- First pinion of a small servo's gear train, on the motor shaft: 30,300 rpm, 11 mN·m, constant reversals.
- Drives an aluminium wheel: 44 teeth, module 0.3, 20°, shift −0.4, centres 8.1 mm, ratio 4.4:1.
- Datum: the shoulder of the shaft. The wheel's 1 mm face lies 1.25 to 2.25 mm above it.
- Shaft end above the shoulder: 1.21 mm across, 2.4 mm long, with a flat 0.45 mm from the axis.
- Free space round it: 4.4 mm bore, up to 2.6 mm above the shoulder.
- Must not creep or turn on the shaft. 1,500 a year.

The centres and ratio call for ten teeth. So few would be undercut, so they are shifted out by 0.4 module, which matches the wheel. That also thickens the root circle to 2.5 mm and leaves about 0.64 mm of brass round the bore.

The tooth force is 0.011 / 0.0015 = 7.3 N. On a 1 mm face, with a form factor near 0.3, it makes about 80 MPa, which brass C360 carries. Brass also hobs cleanly at this size and yields a little in the press fit instead of cracking.

The bore is broached to 1.2 mm with a flat, 0.01 mm tight on the round and 0.03 mm free at the flat. The round holds it in place and carries the torque: at a cautious 100 MPa of pressure and a friction of 0.1, three quarters of the round grip with 0.1 × 100 × (0.75 × π × 1.2 × 2.4) × 0.6 = 41 mN·m, against 11. The flat is only a backstop, which would touch after a slip of about 4°. The wheel needs only 1 mm of tooth, but the pinion is 2.4 mm long to grip the whole shaft end.

The part in build123d (millimetres):

```python
"""Motor pinion."""

import math
from collections import namedtuple
from build123d import *

RUN = 0.03
Gear = namedtuple("Gear", "module teeth shift")
PRESSURE_ANGLE = 20
MOTOR_PINION = Gear(0.3, 10, 0.4)
THINNING = 0.01  # backlash cut into each gear


def polar(r, degrees):
    return r * math.cos(math.radians(degrees)), r * math.sin(math.radians(degrees))


def tip_d(gear):
    return gear.module * (gear.teeth + 2 + 2 * gear.shift)


MOTOR_PINION_L = 2.4
NOSE_D, NOSE_FLAT = 1.2, 0.45  # bore for the D-cut end of the rotor shaft, and the distance of the shaft's flat from the axis


def layer(sketch, z0, z1, mode=Mode.ADD, taper=0):
    extrude(Pos(Z=z0) * sketch, amount=z1 - z0, dir=(0, 0, 1), mode=mode, taper=taper)


def pocket(sketch, z0, z1):
    layer(sketch, z0, z1, Mode.SUBTRACT)


def tooth_plan(gear, limit=None, thinning=THINNING):
    """Involute teeth, the first on +x; limit turns their tips down to that diameter."""
    pressure = math.radians(PRESSURE_ANGLE)
    pitch_r = gear.module * gear.teeth / 2
    base_r, root_r, tip_r = pitch_r * math.cos(pressure), pitch_r - gear.module * (1.25 - gear.shift), (limit or tip_d(gear)) / 2
    thickness = math.pi / 2 + 2 * gear.shift * math.tan(pressure) - thinning / gear.module

    def flank(r, tooth, side):
        roll = math.acos(min(base_r / r, 1))
        half = thickness / gear.teeth + math.tan(pressure) - pressure - math.tan(roll) + roll
        return polar(r, 360 * tooth / gear.teeth + side * math.degrees(half))

    foot_r = max(base_r, root_r)
    radii = (foot_r, (3 * foot_r + 2 * tip_r) / 5, tip_r)
    with BuildLine() as tooth:
        for side in (-1, 1):
            ThreePointArc(*[flank(r, 0, side) for r in radii])
            if root_r < base_r:
                Line(flank(root_r, 0, side), flank(base_r, 0, side))
        RadiusArc(flank(tip_r, 0, -1), flank(tip_r, 0, 1), -tip_r)
        RadiusArc(flank(root_r, 0, 1), flank(root_r, 1, -1), -root_r)
    with BuildSketch() as plan:
        add(Face(Wire([edge.moved(place) for place in PolarLocations(0, gear.teeth) for edge in tooth.edges()])))
    return plan.sketch


def keyed_plan():
    with BuildSketch() as plan:
        Circle(NOSE_D / 2)
        with Locations((NOSE_FLAT + RUN, 0)):
            Rectangle(NOSE_D, NOSE_D, align=(Align.MIN, Align.CENTER), mode=Mode.SUBTRACT)
    return plan.sketch


with BuildPart() as piece:
    layer(tooth_plan(MOTOR_PINION), 0, MOTOR_PINION_L)
    pocket(keyed_plan(), 0, MOTOR_PINION_L)

result = piece.part
```
